Nearly all air drawn into a freezer's machine bay has to pass the condenser and not slip round it. Please design the panel that sees to this, 1,500 a year.

Datum: centre plane, cabinet front (y rearward), ground. The panel is screwed to two side flanges whose faces lie at y 1.5, from x ±383 outward, with M4 nuts at x ±394, z 160 and 400. It stands on a pan at z 104; the pan's edges curve upward from x ±403. The cabinet's deck is at z 446.

The condenser's face, x ±150 and z 124 to 414, lies at y 10. A foam strip 10 wide and 12 thick seals its rim to the panel. A filter slides down in front, from y -0.5 forward, in two guides that are spot welded to the panel at x ±162 to ±177.

The panel goes in from the front, over castor nuts 11.5 mm wide at x ±295 and ±375. Their screws end at z 112.

A flat sheet would be too limp. The side flanges back it only at its ends, and the foam strip pushes it forward, off them. Soft foam squeezed this far presses with about 3 kPa, which on the strip's 11,400 mm² makes 34 N. That would bow the middle of the sheet by about 5 mm even if its ends were held rigidly, against a squeeze of only 3.5 mm, so over half of the squeeze would be lost. So the sheet has a 15 mm lip folded rearward along its top between x ±380, and another folded forward along its bottom between x ±288. Above and below the air opening, where the sheet is weakest, they raise its second moment of area from 20 to about 2,300 mm⁴ in all, and the bow falls to about 1 mm even if the ends can tilt at their screws. The filter stands on the lower lip, 1.5 mm above the pan.

It is laser-cut and folded from 1.5 mm DC01, and powder coated after the filter guides are welded on.

The air opening is 280 × 270 mm. That is 10 mm inside the condenser's face on every side, which is the width of the foam strip. Between panel and condenser 10 - 1.5 = 8.5 mm remain, or about 9.5 mm where the sheet bows most, so the 12 mm strip is squeezed by 21 to 29% and shuts the gap round the condenser's rim.

The sheet is 802 mm wide. Its ends at x ±401 stay 2 mm clear of the pan's curved edges, so it can stand flat on the pan. Its top ends 0.5 mm under the deck.

Four notches in the lower edge, 14 mm wide and 10 mm high, let it slide over the castor nuts, with 2 mm above the screw ends. The inner two also free the lower lip's ends for folding, and two slits in the upper edge, 2 mm wide and 4 mm deep, free the upper lip's. All stay open, but 4 × 14 × 10 + 2 × 2 × 4 = 576 mm² is under 1% of the air opening. Four 4.5 mm holes take the M4 screws.

The model, in FreeCAD:

```python
"""Base front."""

import FreeCAD as App
import Part
from FreeCAD import Vector

BACK = Vector(0, 1, 0)
BOTH = (-1, 1)
WIDTH = 826
HEIGHT = 1966
BODY_H = 1520
CASTOR_H = 100
CASTOR_X = 335
CASTOR_HOLES = (80, 60)
PAN_T = 4
PANEL = 1.5
FLOOR = CASTOR_H + PAN_T
BASE_TOP = HEIGHT - BODY_H
PANEL_SCREWS = [(s * 394, z) for s in BOTH for z in (160, 400)]
AIR_W = 280
AIR_Z = (FLOOR + 30, FLOOR + 300)
TOP = BASE_TOP - 0.5
LIP = 15
TOP_LIP = 380  # half the upper lip's length
FOOT_LIP = CASTOR_X - CASTOR_HOLES[0] / 2 - 7  # half the lower lip's; it ends at the inner notches


def block(xs, ys, zs):
    return Part.makeBox(xs[1] - xs[0], ys[1] - ys[0], zs[1] - zs[0], Vector(xs[0], ys[0], zs[0]))


def about(middle, size):
    return middle - size / 2, middle + size / 2


def holes(d, points, way, depth=6):
    return [Part.makeCylinder(d / 2, depth, Vector(*p), way) for p in points]


wall = block(about(0, WIDTH - 24), (0, PANEL), (FLOOR, TOP))
wall = wall.fuse([  # the lips hold the sheet straight against the foam strip
    block(about(0, 2 * TOP_LIP), (0, LIP), (TOP - PANEL, TOP)),
    block(about(0, 2 * FOOT_LIP), (PANEL - LIP, PANEL), (FLOOR, FLOOR + PANEL)),
])
cuts = []
for x in [s * CASTOR_X + a * CASTOR_HOLES[0] / 2 for s in BOTH for a in BOTH]:  # lets the castors' nuts pass
    cuts.append(block(about(x, 14), (0, PANEL), (FLOOR, FLOOR + 10)))
cuts.append(block(about(0, AIR_W), (0, PANEL), AIR_Z))
cuts += holes(4.5, [(x, 0, z) for x, z in PANEL_SCREWS], BACK)
cuts += [block(about(s * (TOP_LIP + 1), 2), (0, PANEL), (TOP - 4, TOP)) for s in BOTH]  # free the upper lip's ends

result = wall.cut(cuts).removeSplitter()
# the bends, outside and inside; their edges are the ones centred on x 0
for y, z, r in ((0, TOP, 2 * PANEL), (PANEL, TOP - PANEL, PANEL), (PANEL, FLOOR, 2 * PANEL), (0, FLOOR + PANEL, PANEL)):
    result = result.makeFillet(r, [e for e in result.Edges if (e.CenterOfMass - Vector(0, y, z)).Length < 0.01])
Part.show(result)
```
